Maintenance staff need to read a gripper's type and pressure range on the machine. The marking goes on the flat front face of its anodised aluminium body.

- Measured from the middle of the face's lower edge, the free area is 15.5 mm wide, between two switch grooves, and runs from 0.3 to 42.7 mm up.
- It must not overhang the grooves, where switches slide in and out.
- Surroundings: 5 to 60 °C, traces of grease, occasional wiping.
- It should add next to nothing to the depth of the body.
- It is put on last, by hand, after the leak test.
- Quantity: 1,500 a year.

Grease and wiping would soon spoil paper, so I choose self-adhesive polyester film, 0.1 mm thick. It is cut on a steel-rule die, a cheap tool for a plain outline.

The width is 13 mm. Centred, that leaves 1.25 mm to each groove, enough for placing it by hand without covering an edge. The height of 20.5 mm gives room for a few lines of type and uses about half of the free height. Corners are rounded to 1.5 mm, because a sharp corner is the first to lift when the face is wiped.

CAD program (FreeCAD, mm):

```python
"""Label, about its own middle, which goes 12.2 mm above the middle of the face's lower edge; +Y is up, the adhesive side is at Z = 0."""

import FreeCAD as App
import Part
from FreeCAD import Vector

LABEL_W = 13
LABEL_H = 20.5
LABEL_R = 1.5
LABEL_T = 0.1

label = Part.makeBox(LABEL_W, LABEL_H, LABEL_T, Vector(-LABEL_W / 2, -LABEL_H / 2, 0))
corners = [e for e in label.Edges if abs(e.CenterOfMass.z - LABEL_T / 2) < 1e-6]
label = label.makeFillet(LABEL_R, corners)

result = label
Part.show(result)
```
